Agarose gels, 101 mm in x by 83 mm in y, lie on a plate that must hold 20 °C against 20 W during a 400 V run and then dry them at about 65 °C; each of 400 instruments a year has one. Measured from the centre of its upper face, where the gel is centred on a 0.25 mm insulating film, two 4 mm pins at (±40,-57) locate a mask, and a deck with an opening of 110.8 x 126.8 mm surrounds the plate flush. Two 40 x 40 mm Peltier elements at (0,±22) bear on the underside, clamped by a heat sink with M3 screws at (±35,±22), while 4 mm temperature probes enter 15 mm deep from the right at y -30 and 52, and an M3 earth screw sits below at (48,59); buffer may spill on top.

The elements are 40 mm wide and the gel 101 mm, so the plate must carry heat sideways over 30.5 mm. I mill it from aluminium 6061-T6, 10 mm thick; the film above keeps the buffer off it. At 20 W over the gel, about 2,400 W/m², the edge runs 2,400 x 0.0305² / (2 x 167 x 0.01) = 0.7 K warmer than the plate over the elements. Half the thickness would double that and leave too little depth for the probes.

The probe pockets are 4.1 mm wide and have their axes 6 mm below the top, with 4 mm of metal above them. The M3 holes are drilled 8 mm deep from below, so 2 mm stays closed and no liquid can reach the elements that way. Only the pin holes go through, at 3.97 mm for a press fit. At 110 x 126 mm the plate has 0.4 mm of clearance all round in the deck, and its length beyond the gel makes room for the pins.

The part in CadQuery (millimetres):

```python
"""Gel plate."""

import cadquery as cq

PLATE = (110, 126, 10)
PELTIERS, MASK_PINS = [(0, -22), (0, 22)], [(-40, -57), (40, -57)]
CLAMP_SCREWS = [(x, y) for x in (-35, 35) for _, y in PELTIERS]
THERMISTOR, CUT_OUT, MASK_SEAT, CLAMP_THREAD, CLAMP_DRILL = (-30, -6), (52, -6), 3.97, 6.5, 8
PLATE_BOND = (48, 59)

# The plate, with its holes from below
plate = (
    cq.Workplane("XY", origin=(0, 0, -PLATE[2]))
    .box(*PLATE, centered=(True, True, False))
    .pushPoints(MASK_PINS)
    .circle(MASK_SEAT / 2)
    .cutBlind(PLATE[2])
    .pushPoints([*CLAMP_SCREWS, PLATE_BOND])
    .circle(3 / 2)
    .cutBlind(CLAMP_THREAD)
    .pushPoints([*CLAMP_SCREWS, PLATE_BOND])
    .circle(2.5 / 2)
    .cutBlind(CLAMP_DRILL)
)

# Holes that are drilled afterwards, in a jig.
pocket_holes = (
    cq.Workplane("YZ", origin=(PLATE[0] / 2, 0, 0))
    .pushPoints([THERMISTOR, CUT_OUT])
    .circle(4.1 / 2)
    .extrude(-16)
)

result = plate.cut(pocket_holes)
```
